- Fixed upper half of a small swivel caster under a toy robot.
- Datum: the swivel axis and the plate's top face; heights are downward.
- Four M3 studs on a 28.4 x 23 pattern come from above, out of hexagon pillars 4.7 across flats. Their nuts, 5.5 across flats, sit underneath.
- Sixteen loose 3 mm balls run under the plate on a radius of 9, centres at 2.8.
- The turning fork's flat top is at 3.7.
- The pivot pin has a 4 mm neck, which passes up through the plate and is upset over it to a head 1.2 high. A 6 mm shoulder stops underneath. Leads cross above, so the head must stay below the top face.
- Load up to 8.5 N, 13 off the swivel axis.
- Indoors, should not rust; 40,000 a year.

Pressed steel gives the balls a hard track without a separate race. The plate is 1 mm DC01, blanked, embossed, pierced and zinc plated.

The ball track is a groove of 1.6 radius pressed upward at the balls' 9 mm radius, slightly wider than the balls so that they roll freely. Its back stays 0.3 below the top face, because the metal around it is first sunk by 1 mm.

The centre is sunk further, to 2.2. The pin's upset head, 1.2 high, then ends 1 mm below the top face, clear of the leads. The plate's underside there is at 3.2 and leaves 0.5 to the fork.

The sunk area ends about 14.5 from the axis, so pillars and nuts bear on flat metal. Stud holes are 3.6, loose enough for four studs at once, and the centre hole is 4.1. The long sides are straight, the ends are waisted, and the corners are rounded by 4.

The part in CadQuery (millimetres):

```python
"""Caster plate. The origin is on the swivel axis at the top face, and z is up, so the brief's heights are negative here."""

from math import cos, radians, tan
import cadquery as cq

CASTER_HOLES, CASTER_HOLE_D = (28.4, 23), 3.6
PLATE_L, PLATE_W, PLATE_R, PLATE_WAIST, CASTER_T = 36.5, 31, 4, 1.3, 1
DISH_R, TROUGH_Z, SEAT_Z, RACE_SLOPE, PRESS_R = 13.8, -1, -2.2, radians(30), 1.6
RACE_R = 9
BALL_D = 3
BALL_Z = -2.8
GROOVE_R = 1.6
RIVET_HOLE_D = 4.1


def outline(corners):
    """A closed sketch through corners (x, y); a third number rounds that corner."""
    points = [corner[:2] for corner in corners]
    sketch = cq.Sketch().polygon([*points, points[0]])
    for x, y, *radius in corners:
        if radius:
            sketch.reset().vertices(cq.selectors.NearestToPointSelector((x, y, 0))).fillet(radius[0])
    return sketch.reset()


def turned(corners):
    """A round body about z, from the corners (radius, z) of its section."""
    return cq.Workplane("XZ").placeSketch(outline(corners)).revolve(360, (0, 0, 0), (0, 1, 0))


def other_face(corners, thickness):
    """The underside of a pressed section, whose upper face runs outward through corners."""
    points = [cq.Vector(*corner[:2]) for corner in corners]
    ways = [(b - a).normalized() for a, b in zip(points, points[1:])]
    moved = []
    for point, corner, before, after in zip(points, corners, [ways[0], *ways], [*ways, ways[-1]]):
        normal = cq.Vector((before + after).y, -(before + after).x)
        spot = point + normal * (thickness / (1 + before.dot(after)))
        change = thickness if before.cross(after).z > 0 else -thickness
        moved.append((spot.x, spot.y, *[radius + change for radius in corner[2:]]))
    return moved


def under(corners, bottom):
    """All that lies under a round pressed face, down to bottom."""
    return turned([*corners, (corners[-1][0], bottom), (0, bottom)])


RIDGE_Z = BALL_Z + BALL_D / 2 - GROOVE_R + (GROOVE_R + CASTER_T) / cos(RACE_SLOPE)
PLATE_FACE = [(0, SEAT_Z), (RACE_R - (RIDGE_Z - SEAT_Z) / tan(RACE_SLOPE), SEAT_Z, PRESS_R), (RACE_R, RIDGE_Z, GROOVE_R + CASTER_T),
              (RACE_R + (RIDGE_Z - TROUGH_Z) / tan(RACE_SLOPE), TROUGH_Z, PRESS_R),
              (DISH_R + TROUGH_Z / tan(RACE_SLOPE), TROUGH_Z, PRESS_R), (DISH_R, 0, PRESS_R + CASTER_T), (PLATE_L, 0)]


def plate_plan():
    """Straight long sides, waisted ends and round corners."""
    x, y = PLATE_L / 2, PLATE_W / 2
    return (
        cq.Workplane("XY", origin=(0, 0, -10))
        .moveTo(-x - PLATE_WAIST, -y)
        .lineTo(x + PLATE_WAIST, -y)
        .threePointArc((x - PLATE_WAIST, 0), (x + PLATE_WAIST, y))
        .lineTo(-x - PLATE_WAIST, y)
        .threePointArc((-x + PLATE_WAIST, 0), (-x - PLATE_WAIST, -y))
        .close()
        .extrude(20)
        .edges("|Z")
        .fillet(PLATE_R)
    )


plate = (
    under(PLATE_FACE, -10)
    .cut(under(other_face(PLATE_FACE, CASTER_T), -10))
    .intersect(plate_plan())
    .copyWorkplane(cq.Workplane("XY"))
    .pushPoints([(0, 0)])
    .hole(RIVET_HOLE_D)
    .rarray(*CASTER_HOLES, 2, 2)
    .hole(CASTER_HOLE_D)
)

result = plate
```
